A racing quadcopter films its flights with the pilot's own action camera. This part seats that camera on the craft's flat lid.

Origin: craft's middle on the lid's top, x left, y aft.

- Camera: 59 wide, 41 high, 21 mm deep, 74 g, lens facing forward, leaned back 35 degrees. A 1.5 mm tape is wound round its sides, and a foam pad, 39 x 15 mm and 4 mm thick when squeezed, lies under it.
- A hook-and-loop strap, 10 x 1.2 mm, holds the camera down and is opened by hand. It can't pass under the lid.
- Four M3 cap screws, heads 5.5 mm across, clamp the part and the lid: (±23.5, -14.5), (±24.3, 22.3).
- Keep clear: the live camera's lens ahead of y = -45, the antenna behind y = 35, the lid's openings (x ±16.1, y 14 to 33.5).
- Full thrust is five times the craft's weight; crashes are frequent.
- 300 a year; no moulds.

With no mould and a sloping seat over a hidden strap way, printing suits this part. Nylon powder needs no support inside the tunnel, and PA12 is tough enough for crashes.

The seat lies 5.5 mm below the camera, for 1.5 mm of tape and 4 mm of squeezed foam. At full thrust the camera presses with only 0.074 x 9.81 x 5 = 3.6 N, so crashes matter more. A lip in front laps the camera's face by 0.5 mm, and a block behind supports its back up to 22 mm above the lid. With the strap, they stop it sliding fore or aft. Lip and block stand 21.5 mm apart, 0.5 mm more than the camera's depth, because a powder print can stray by 0.3 mm: at exactly 21 mm, a tight one would keep the camera from settling behind the lip.

The strap runs through a tunnel 12.5 mm wide and 2.4 mm high under the seat, then along a groove in the underside, so it needs no way through the lid. Behind the block the base is cut away over the lid's openings.

The base is 3 mm thick at the screws; at the front pair, 6.5 mm wells through the slope pass heads and key.

CAD program (FreeCAD, mm):

```python
"""Wedge."""

import math

import FreeCAD as App
import Part
from FreeCAD import Vector

SHEET = 12  # depth of the screw wells, down to the base
COVER_SCREWS = [(side * x, y) for x, y in ((23.5, -14.5), (24.3, 22.3)) for side in (1, -1)]
M3_CLEAR = 3.4
SHOULDER = (29.9, -15.3, 6)
FLANK = [(25.3, 10, 30), (25.3, 17, 2.6)]
LUG = (31.2, 20.5, 4.7)
COVER_TAIL = [(18, 38.2, 50), (10.5, 52, 6)]  # the lid's edge runs on to here; the wedge stops at WEDGE_REAR
HORN = [(10.2, -60.3, 0), (12.6, -46.5, 25)]
TILT = 35
ACTION_CAMERA = (59, 21, 41)
ACTION_CAMERA_AT = (0, -19.3, 17.7)  # its lower front edge
BAND_T = 1.5
CAMERA_PAD_GAP = 4
WEDGE_BASE, WEDGE_FRONT, WEDGE_REAR = 3, -37.3, 28
LIP_TOP, LIP_HALF, LIP_ROOT_HALF = (-22, 19.9), 21.4, 23.8
LIP_LAP, LIP_R = 0.5, 2.5  # it laps the action camera's face by so much
REST_HALF, REST_REAR, REST_TOP = 17, 12, 22
REST_PLAY = 0.5  # between lip and block, over the action camera's depth: a powder print can stray by 0.3
SCREW_WELL_D = 6.5
STRAP_X = -5
STRAP_SLOT_W, TUNNEL_ROOF, TUNNEL_H, GROOVE_H = 12.5, 1.5, 2.4, 1.6
SEAT_DROP = BAND_T + CAMERA_PAD_GAP


def on_camera(back, up):
    """y and z on the wedge of a point behind and above the action camera's lower front edge."""
    c, s = math.cos(math.radians(TILT)), math.sin(math.radians(TILT))
    return ACTION_CAMERA_AT[1] + back * c + up * s, ACTION_CAMERA_AT[2] - back * s + up * c


def back_at(up, z):
    """How far back a plane parallel to the action camera's underside comes down to the height z."""
    return (on_camera(0, up)[1] - z) / math.sin(math.radians(TILT))


def flipped(half):
    return [(-x, *rest) for x, *rest in reversed(half)]


def outline(corners):
    """A polygon whose corners (x, y, radius) are rounded."""
    points = [Vector(corner[0], corner[1], 0) for corner in corners]
    arcs, starts, ends = [], [], []
    for i, (x, y, *radius) in enumerate(corners):
        point = points[i]
        start = end = point
        arc = None
        if radius and radius[0]:
            r = radius[0]
            before = (points[i - 1] - point).normalize()
            after = (points[(i + 1) % len(points)] - point).normalize()
            angle = before.getAngle(after) / 2
            start = point + before * (r / math.tan(angle))
            end = point + after * (r / math.tan(angle))
            middle = point + (before + after).normalize() * (r / math.sin(angle) - r)
            arc = Part.Arc(start, middle, end).toShape()
        arcs.append(arc)
        starts.append(start)
        ends.append(end)
    edges = []
    for i, arc in enumerate(arcs):
        edges.append(Part.LineSegment(ends[i - 1], starts[i]).toShape())
        if arc:
            edges.append(arc)
    return Part.Face(Part.Wire(edges))


def cover_rear():
    return [SHOULDER, *FLANK, LUG, *COVER_TAIL]


def across(corners, x, width):
    """A side view (y, z), extruded by that width, with x in its middle."""
    face = outline(corners)
    face.Placement = App.Placement(Vector(x - width / 2, 0, 0), App.Rotation(Vector(1, 1, 1), 120))
    return face.extrude(Vector(width, 0, 0))


wide = 2 * LUG[0]
roof, floor = -SEAT_DROP - TUNNEL_ROOF, -SEAT_DROP - TUNNEL_ROOF - TUNNEL_H
seat_end = on_camera(back_at(-SEAT_DROP, WEDGE_BASE), -SEAT_DROP)
half = HORN + cover_rear()
camera_frame = App.Placement(Vector(0, *on_camera(-10, 0)), App.Rotation(Vector(1, 0, 0), 90 - TILT))
rest_back = ACTION_CAMERA[1] + REST_PLAY
rest = [on_camera(rest_back, (z - on_camera(rest_back, 0)[1]) / math.cos(math.radians(TILT))) for z in (WEDGE_BASE - 1, REST_TOP)]

side = [(WEDGE_FRONT, 0), (WEDGE_REAR, 0), (WEDGE_REAR, WEDGE_BASE), seat_end, on_camera(0, -SEAT_DROP), on_camera(0, LIP_LAP), LIP_TOP, (WEDGE_FRONT, WEDGE_BASE)]
wedge = across(side, 0, wide)
wedge = wedge.common(outline(half + flipped(half)).extrude(Vector(0, 0, 2 * REST_TOP)))

for hand in (1, -1):  # the lip narrows above the seat
    cheek = outline([(hand * LIP_ROOT_HALF, -SEAT_DROP), (hand * wide, -SEAT_DROP), (hand * wide, 2), (hand * LIP_R, 2), (hand * LIP_R, LIP_LAP + 0.1),
                     (hand * LIP_HALF, LIP_LAP + 0.1, LIP_R)])
    cheek.Placement = camera_frame
    wedge = wedge.cut(cheek.extrude(camera_frame.Rotation.multVec(Vector(0, 0, -11))))

wedge = wedge.fuse(across([*rest, (REST_REAR, REST_TOP), (REST_REAR, WEDGE_BASE - 1)], 0, 2 * REST_HALF)).removeSplitter()
wedge = wedge.cut(Part.makeBox(2 * REST_HALF, 2 * WEDGE_REAR - REST_REAR, WEDGE_BASE, Vector(-REST_HALF, REST_REAR, 0)))

tunnel = [on_camera(-10, floor), on_camera(back_at(floor, -1), floor), (REST_REAR + 1, -1), (REST_REAR + 1, GROOVE_H),
          on_camera(back_at(roof, GROOVE_H), roof), on_camera(-10, roof)]
wedge = wedge.cut(across(tunnel, STRAP_X, STRAP_SLOT_W))

for x, y in COVER_SCREWS:
    wedge = wedge.cut(Part.makeCylinder(M3_CLEAR / 2, WEDGE_BASE + 2, Vector(x, y, -1)))
    wedge = wedge.cut(Part.makeCylinder(SCREW_WELL_D / 2, SHEET, Vector(x, y, WEDGE_BASE)))

result = wedge.removeSplitter()
Part.show(result)
```
